Two parallel rails under a drone carry its payload cradle, and this is one of them; we build 200 a year. Each end is bonded into a soft-mounted plastic eye with a 12.3 mm bore, 14 mm deep. The bottoms of the two bores are 191 mm apart, and the eyes' own supports 212 mm. The cradle hangs below the middle of the rail on two vertical M3 bolts, 40 mm apart. When the aircraft touches down at 0.7 m/s with 3.5 kg aboard, each eye carries about 118 N. Rain and -20 to 60 °C are normal.

The eyes call for a 12 mm round bar or tube. I take 12 x 1 mm tube in 6061, sawn to 191 mm, cross-drilled and anodised.

The worst section is at a cradle bolt, 86 mm from the eye's support: 118 x 86 = 10 N m. The 3.4 mm bolt holes go through top and bottom, just where bending is highest, and bring the section modulus down from 88 to about 54 mm³. That makes 188 MPa, still below the yield of 6061-T6, so a thinner wall is not worth the risk. The holes are placed 20 mm to each side of the middle, so the rail has no wrong way round.

The part in CadQuery (millimetres):

```python
"""Payload rail, drawn on end: one end is at z = 0, and the holes for the vertical bolts run along y."""

import cadquery as cq

M3_HOLE = 3.4
HANGER_Y = 106
EYE_SOCKET = (8.5, 10.5, 24.5)
RAIL_D, RAIL_WALL, RAIL_L, RAIL_BOLT_Y = 12, 1, 2 * (HANGER_Y - EYE_SOCKET[1]), 20

RAIL_HOLES = [(0, RAIL_L / 2 + s * RAIL_BOLT_Y) for s in (-1, 1)]

bolt_holes = (
    cq.Workplane("XZ")
    .pushPoints(RAIL_HOLES)
    .circle(M3_HOLE / 2)
    .extrude(RAIL_D, both=True)
)

result = (
    cq.Workplane("XY")
    .circle(RAIL_D / 2)
    .circle(RAIL_D / 2 - RAIL_WALL)
    .extrude(RAIL_L)
    .cut(bolt_holes)
)
```
